Rear sight of a folding compass, carrying a reading lens. Datum: its pivot; folded, x points along the case and z up; mm.

- Pivot: 2 mm pin. It turns between a hard face at y -5.52 and a washer seat at y 6.1; the washer needs a 0.6 gap and gives 35 N. The floor is 2.8 below the pivot.
- Folded: it lies on a ring whose top is at z 8.5, from x 8.5 on, under a ceiling at z 13.5. Below the ceiling a sighting wire runs along y = 0, its underside at z 12.8, and its anchors at x 15 and 52 reach down to z 12.5. Beside the pivot it must rise between x 2.7 (above z 10) and the case, at x 5.8 up to z 4.5 and x 6.5 at z 6.
- Raised just past upright, it stops on a wall 4.5 to 6.5 beyond the pivot, top 2 above it, notch 10 wide.
- Lens: 12.5 across, 1.2 at the edge, 1.8 at the middle, focal length 55. At 45° it reads a scale at x 54, z 1.3.
- A sighting slit on y = 0.
- 10 N at the tip, occasionally.
- 200,000 a year.

The arm has to climb from a low pivot, lie flat on the ring and still stop when raised, so it is L-shaped. An 11.5 mm foot leans 6°; after a swing of 96° it lies flat on the stop.

The lens sits 34.5 mm along the stem. At 45° that puts it about 48 mm from the scale, inside its focal length.

10 N at the tip gives 405 N mm where the slotted stem begins. On 10.5 mm³ that is 39 MPa, close to ABS's yield, so the arm is moulded in polycarbonate. The crank is rounded R2 inside and R2.5 outside.

The stem is 3 mm thick and thins to 2 mm at the paddle. The lens goes in from below against a shoulder with an 11.5 mm opening, and a raised ring keeps its surface from being scratched. The slit is 0.8 mm wide and open at the tip, so it leaves the mould along the pull.

The model, in CadQuery:

```python
"""Lens arm. Folded, about its pivot."""

from math import cos, degrees, hypot, pi, radians, sin, tan
import cadquery as cq

DRAFT = 1
SLOPE = tan(radians(DRAFT))
GLUE = 0.1
CASE_R = 27
KNUCKLE_R = 2.6
PIN_HOLE = 2.15
KNUCKLE_Y = 5.5
STEM_T, STEM_W, FOOT_H, FOOT_X, FOOT_LEAN = 3, 9, 11.5, 5, 6
CRANK_R, CRANK_FILLET = 2.5, 2  # outside and inside, where the stem meets the foot
PADDLE_T, TAPER_FROM, TAPER_TO = 2, 12, 27
PADDLE_L, PADDLE_W, LENS_X, NECK_R = 30, 20, 34.5, 6
SLIT_W, SLIT_L = 0.8, 7
STEM_SLOT_X, STEM_SLOT_W, STEM_SLOT_L, GROOVE_L, GROOVE_Y = 8.5, 1, 12, 5, 2.6
GROOVE_DEPTH, GROOVE_ROUND = 0.5, 0.4
LENS_OPENING, LENS_RING_D, LENS_RING_H = 11.5, 14.5, 0.6
LENS_D = 12.5
LENS_SEAT = 0.9
STEM_Z, PADDLE_Z, LENS_Z = FOOT_H - STEM_T, FOOT_H - PADDLE_T, FOOT_H + LENS_RING_H - LENS_SEAT


def rod(d, x, z, y0=-CASE_R, y1=CASE_R):
    """A cylinder across the piece, for knuckles and pin holes."""
    return cq.Workplane("XZ", origin=(x, y0, z)).circle(d / 2).extrude(y0 - y1)


def foot_face(x, z):
    """The point at height z of the foot's face that passes x from the pivot."""
    return x / cos(radians(FOOT_LEAN)) + z * tan(radians(FOOT_LEAN)), z


def edge_at(x, z):
    """Selects the edge across the piece at x, z."""
    return cq.selectors.NearestToPointSelector((x, 0, z))


def off_paddle(angle, gap):
    """The point at a gap outside the paddle's ellipse, by the ellipse's angle from the stem."""
    a, b = PADDLE_L / 2, PADDLE_W / 2
    n = hypot(b * cos(angle), a * sin(angle))
    return LENS_X - (a + gap * b / n) * cos(angle), (b + gap * a / n) * sin(angle)


back = FOOT_X - STEM_T
arm = (
    cq.Workplane("XZ", origin=(0, STEM_W, 0))
    .polyline([(0, 0), foot_face(FOOT_X, 0), foot_face(FOOT_X, STEM_Z), (STEM_SLOT_X, STEM_Z), (STEM_SLOT_X, FOOT_H),
               foot_face(back, FOOT_H), foot_face(back, KNUCKLE_R), (0, KNUCKLE_R)])
    .close()
    .extrude(2 * STEM_W)
    .edges(edge_at(*foot_face(back, FOOT_H))).fillet(CRANK_R)
    .edges(edge_at(*foot_face(FOOT_X, 0))).fillet(1.5)
    .edges(edge_at(*foot_face(FOOT_X, STEM_Z))).fillet(CRANK_FILLET)
)
drafted = cq.Workplane("XY").rect(LENS_X, STEM_W + 2 * STEM_Z * SLOPE).extrude(FOOT_H, taper=DRAFT)
arm = arm.intersect(drafted).union(rod(2 * KNUCKLE_R, 0, 0, -KNUCKLE_Y, KNUCKLE_Y))

# the neck's arcs touch the stem's sides and the paddle's ellipse: find where on the ellipse
low, neck = 0, pi / 2
while neck - low > 1e-12:
    middle = (low + neck) / 2
    if off_paddle(middle, NECK_R)[1] < STEM_W / 2 + NECK_R:
        low = middle
    else:
        neck = middle
neck_x = off_paddle(neck, NECK_R)[0]

oval = cq.Edge.makeEllipse(
    PADDLE_L / 2,
    PADDLE_W / 2,
    cq.Vector(LENS_X, 0, STEM_Z),
    cq.Vector(0, 0, 1),
    cq.Vector(1, 0, 0),
    angle1=degrees(neck) - 180,
    angle2=180 - degrees(neck),
)
stem_corners = [cq.Vector(STEM_SLOT_X, y, STEM_Z) for y in (STEM_W / 2, -STEM_W / 2)]
stem_ends = [cq.Vector(neck_x, y, STEM_Z) for y in (STEM_W / 2, -STEM_W / 2)]
along = cq.Vector(1, 0, 0)
outline = cq.Wire.assembleEdges([
    oval,
    cq.Edge.makeTangentArc(stem_ends[0], along, oval.endPoint()),
    cq.Edge.makeLine(stem_ends[0], stem_corners[0]),
    cq.Edge.makeLine(stem_corners[0], stem_corners[1]),
    cq.Edge.makeLine(stem_corners[1], stem_ends[1]),
    cq.Edge.makeTangentArc(stem_ends[1], along, oval.startPoint()),
])
paddle = cq.Face.makeFromWires(outline)
arm = arm.union(cq.Workplane(obj=cq.Solid.extrudeLinear(paddle, cq.Vector(0, 0, STEM_T))))

# the stem rests on the bezel, and thins from there to the paddle
arm = arm.cut(
    cq.Workplane("XZ", origin=(0, PADDLE_W, 0))
    .polyline([(TAPER_FROM, STEM_Z), (2 * LENS_X, STEM_Z), (2 * LENS_X, PADDLE_Z), (TAPER_TO, PADDLE_Z)])
    .close()
    .extrude(2 * PADDLE_W)
)

lens = cq.Workplane("XY", origin=(LENS_X, 0, PADDLE_Z))
arm = (
    arm.union(lens.circle(LENS_RING_D / 2).extrude(PADDLE_T + LENS_RING_H))
    .cut(lens.circle(LENS_OPENING / 2).extrude(2 * PADDLE_T))
    .cut(lens.circle(LENS_D / 2 + GLUE).extrude(LENS_Z - PADDLE_Z))
)

# sighting slit; the stem's slot, with a short groove on each side
slit = (
    cq.Workplane("XY", origin=(LENS_X + PADDLE_L / 2, 0, FOOT_H))
    .slot2D(2 * SLIT_L, SLIT_W)
    .extrude(-STEM_T)
)
stem_slot = (
    cq.Workplane("XY", origin=(STEM_SLOT_X + STEM_SLOT_L / 2, 0, FOOT_H))
    .slot2D(STEM_SLOT_L, STEM_SLOT_W)
    .extrude(-STEM_T)
)
grooves = (
    cq.Workplane("XY", origin=(STEM_SLOT_X + GROOVE_L / 2, 0, FOOT_H))
    .pushPoints([(0, -GROOVE_Y), (0, GROOVE_Y)])
    .slot2D(GROOVE_L, STEM_SLOT_W)
    .extrude(-GROOVE_DEPTH)
    .faces("<Z")
    .edges()
    .fillet(GROOVE_ROUND)
)
arm = arm.cut(slit).cut(stem_slot).cut(grooves).cut(rod(PIN_HOLE, 0, 0))

result = arm
```
